Two infrared rangers watch the floor in front of the robot for steps and feet. They need a mount that aims them and closes the hole in the shell.

- Shell: 3.3 mm thick and nearly upright there. Straight ahead, its skin is 126 mm from the centre of the angles given here, which lies 2 mm in front of the robot's axis. It is flatter than a circle round that centre: across the part it curves with an outside radius of about 146 mm.
- Opening: centred straight ahead, 350 mm above the floor, 34 mm tall and about 60 mm wide.
- Rangers: 10 mm in diameter and 14 mm long, with a 13 mm flange at the front. They sit 7.3 degrees left and right of straight ahead, 351 mm up.
- Aim: 40 degrees below the horizon, and 18 degrees outward, each to its own side. Each sees a cone of 45 degrees, which must stay free.

The part is seen from the front and carries no load beyond a knock. 100 a year, used indoors.

The shell stands almost upright, but the rangers look 40 degrees down. So the aim has to be built into the mount, and at 100 a year a resin print does that in one piece, painted white.

A plug 56 mm wide and 33.4 mm tall goes into the opening and reaches 8 mm under the skin. With 0.3 mm of play above and below, it sets the height and keeps the part from turning. Two 10.2 mm bores run through it along the lines of sight. Each has a 13.4 mm counterbore whose floor seats the ranger's flange, so the aim doesn't depend on whoever glues it in.

Outside, a plate 42 mm tall, which stands 4 mm out, covers 16 degrees to each side and hides the cut edge. It is bonded to the shell over a 0.15 mm glue gap. Round each ranger, a 27 x 31 mm window is sunk into the plate to open the view, with a bar of about 6 mm between them.

The model, in FreeCAD:

```python
"""Ranger bezel."""

import math
import FreeCAD as App
import Part
from FreeCAD import Vector

BOND = 0.15  # room for adhesive under trim
BASE_ROWS = [(20, 317, 243, -42), (60, 314, 240, -42), (100, 309, 233, -42), (135, 296, 218, -42), (165, 277, 201, -40), (200, 243, 180, -32),
             (250, 186, 153, -19), (300, 149, 135, -8), (350, 130, 126, -2), (402, 124, 123, 0), (420, 122, 122, 0)]
RANGER_Z, RANGER_D, RANGER_DIP, RANGER_SUNK = 350, 10, 40, 1.5
RANGERS = {-90: [(-7.3, -18), (7.3, 18)], 90: [(0, 0)]}  # front and rear: degrees from the middle at which each sits, and in which it looks
RANGER_BEZEL, RANGER_PLUG = (42, 4, 16), (56, 8)  # bezel: height, thickness, half angle; its plug: width, depth
RANGER_WAY = (34, 136, 4)  # sawn in the shell: height, and the saw's distance from the axis and run to each side
PRINT_FIT = 0.3  # play above the plug, and again below it
UP = Vector(0, 0, 1)


def between(rows, z):
    """The row at height z, on curves that pass through the given rows and never overshoot them."""
    k = min(max(sum(r[0] <= z for r in rows) - 1, 0), len(rows) - 2)

    def slope(j, i):
        p, q = ((rows[m + 1][i] - rows[m][i]) / (rows[m + 1][0] - rows[m][0]) for m in (max(j - 1, 0), min(j, len(rows) - 2)))
        return 2 * p * q / (p + q) if p * q > 0 else 0

    h = rows[k + 1][0] - rows[k][0]
    t = (z - rows[k][0]) / h
    return [(1 + 2 * t) * (1 - t) ** 2 * rows[k][i] + t * (1 - t) ** 2 * h * slope(k, i) + t * t * (3 - 2 * t) * rows[k + 1][i] + t * t * (t - 1) * h * slope(k + 1, i)
            for i in range(1, len(rows[0]))]


def base_form(z, t):
    """The base's three-lobed surface at height z and angle t."""
    lobe, flank, y = between(BASE_ROWS, z)
    r = (lobe + flank) / 2 - (lobe - flank) / 2 * math.sin(3 * t)
    return Vector(r * math.cos(t), y + r * math.sin(t), z)


def normal(form, z, t):
    return (form(z, t + 0.002) - form(z, t - 0.002)).cross(form(z + 0.1, t) - form(z - 0.1, t)).normalize()


def under(form, z, t, wall):
    """The point at height z that lies one wall inside the surface (outside, if the wall is negative)."""
    if not wall:
        return form(z, t)
    source = z
    for _ in range(4):
        source = z + wall * normal(form, source, t).z
    p = form(source, t) - normal(form, source, t) * wall
    return Vector(p.x, p.y, z)


def steps(start, end, count):
    return [start + (end - start) * k / count for k in range(count + 1)]


def arc(form, z, start, end, wall, count):
    curve = Part.BSplineCurve()
    curve.interpolate(Points=[under(form, z, t, wall) for t in steps(start, end, count)], Parameters=[float(k) for k in range(count + 1)])
    return curve.toShape()


def patch(form, heights, angles, inner, outer, count=12):
    """A piece of trim that follows the surface between two angles, from inner to outer above it."""
    wires = []
    for z in heights:
        a, b = (arc(form, z, *map(math.radians, angles), -out, count) for out in (outer, inner))
        (a0, a1), (b0, b1) = ([v.Point for v in e.Vertexes] for e in (a, b))
        wires.append(Part.Wire([a, Part.makeLine(a1, b1), b, Part.makeLine(b0, a0)]))
    return Part.makeLoft(wires, True, False, False, 8)


def on_skin(form, z, angle, out=0):
    """A place square to the surface, standing out from it."""
    n = normal(form, z, math.radians(angle))
    y = (UP - n * n.z).normalize()
    return App.Placement(form(z, math.radians(angle)) + n * out, App.Rotation(y.cross(n), y, n, "ZYX"))


def polar(r, angle):
    return r * math.cos(math.radians(angle)), r * math.sin(math.radians(angle))


def holes(d, seats, top, depth):
    """Holes that start at top above each seat and run against the way it looks."""
    return [Part.makeCylinder(d / 2, depth, seat + way * (top - depth), way) for seat, way in seats]


def ranger_seats(angle):
    """The middle of each ranger's flange, and the way it looks."""
    aim = lambda turn: Vector(*polar(1, angle + turn), -math.tan(math.radians(RANGER_DIP))).normalize()
    return [(on_skin(base_form, RANGER_Z + 1, angle + off, -RANGER_SUNK).Base, aim(turn)) for off, turn in RANGERS[angle]]


angle = -90

(height, thick, half), (width, deep) = RANGER_BEZEL, RANGER_PLUG
plate = lambda inner, outer: patch(base_form, steps(RANGER_Z - height / 2, RANGER_Z + height / 2, 4), (angle - half, angle + half), inner, outer)

plug_height = RANGER_WAY[0] - 2 * PRINT_FIT
plug = plate(-deep, 1)  # the plug, which aims the rangers
plug = plug.common(Part.makeBox(width, 400, plug_height, Vector(-width / 2, -200, RANGER_Z - plug_height / 2)))
bezel = plug.fuse(plate(BOND, thick)).removeSplitter()

window = Part.makeBox(27, 31, 6, Vector(-13.5, -15.5, 0))
bezel = bezel.cut([window.transformed(on_skin(base_form, RANGER_Z, angle + off, 1.8).toMatrix()) for off, _ in RANGERS[angle]])  # a window for each
bezel = bezel.cut(holes(RANGER_D + 3.4, ranger_seats(angle), 20, 20))
bezel = bezel.cut(holes(RANGER_D + 0.2, ranger_seats(angle), 0, 25))

result = bezel.removeSplitter()
Part.show(result)
```
